Between a motor's armature core and its commutator, the coil heads are wound tightly round the bare steel shaft. Something must keep 1.8 mm enamelled wire off that steel. The shaft here is 22.8 mm in diameter, growing to 22.9 at the core's end. The free length is 31.25 mm, from the insulating board on the core to the commutator's hub. The board has a hole of 24.8 mm, which should not stay open to the wire. Keep the outside under 30 mm, since the coils need the room. The part goes on from the commutator's end before winding, and the whole armature is later dipped in varnish and baked. The insulation is class F, 155 °C, at 24 V. One a motor, 12,000 a year.

At 24 V almost any insulation will do electrically. What matters is wire tension during winding and 155 °C afterwards. Aramid paper wound into a tube takes both, soaks up varnish, and needs no mould: tubes are wound on a mandrel and cut to length.

The bore is 23.2 mm, which slides over the 22.9 mm end of the shaft by hand. The varnish fills the play and fixes it. The outside is 27 mm, so the wall is 1.9 mm, stiff enough not to collapse under the coils. It also stands 1.1 mm proud of the board's 24.8 mm hole all round and so covers it.

The length is 31 mm. That leaves 0.25 mm in the gap, so the commutator can be pressed fully home without crushing the tube, and no wire can slip through.

CAD program (CadQuery, mm):

```python
"""Rear sleeve."""

import cadquery as cq

CORE_BORE = 23
SLEEVE_D = 27
SLEEVE_PLAY = 0.2
REAR_SLEEVE_L = 31

bore = CORE_BORE + SLEEVE_PLAY
diameter = SLEEVE_D
thickness = REAR_SLEEVE_L

result = cq.Workplane("XY").circle(diameter / 2).circle(bore / 2).extrude(thickness)
```
